- Four of these carry a 6 kg benchtop centrifuge: 16,000 pieces a year.
- They must grip the bench while a slightly unbalanced rotor shakes the machine.
- Cooling air enters through slots in the base, so the base's underside has to stand 12 mm above the bench.
- The base is 3 mm steel with an M3 thread at the centre of each foot. The nearest edge of the plate is 13.5 mm from that centre.
- Nothing hard may touch the bench.
- Worst load: the machine's weight and a hand leaning on it with 100 N, all on two feet: (59 + 100) / 2 = 80 N each.
- Rooms at 4 to 40 °C; occasional wiping with 70 % ethanol.

The foot has to grip, stay tight and hide its screw. It is compression moulded in NBR, which grips a bench and stands brief contact with ethanol.

It is 12 mm high and 19 mm across at the base plate. A 5 mm web at the top takes a flanged steel spacer with a 4.5 mm body. The screw therefore tightens on metal and squeezes the rubber by only 0.5 mm, so it doesn't work loose as the rubber relaxes.

Below the web is a recess 7 mm deep. The spacer's flange and the screw head end about 4 mm above the bench. The ring round the recess is 4 to 5 mm thick, much like the web, so the rubber cures evenly.

With its outer edge rounded to 2 mm, the ring stands on about 84 mm², so 80 N presses with 80 / 84 = 1 MPa. The outside narrows to 18.5 mm above that rounding and the recess widens to 10 mm, which frees the foot from its mould.

CAD program (CadQuery, mm):

```python
"""Foot."""

import cadquery as cq

FOOT_D = 19
FOOT_WEB = 5
BUSH_D = 5
FLOOR = 12

r = FOOT_D / 2
result = (
    cq.Workplane("XZ")
    .polyline([
        (5, 0),
        (r - 0.3, 0),
        (r, FLOOR),
        (BUSH_D / 2, FLOOR),
        (BUSH_D / 2, FLOOR - FOOT_WEB),
        (4.7, FLOOR - FOOT_WEB),
    ])
    .close()
    .revolve(360, (0, 0), (0, 1))
    .faces("<Z")
    .edges(cq.selectors.RadiusNthSelector(-1))
    .fillet(2)
)
```
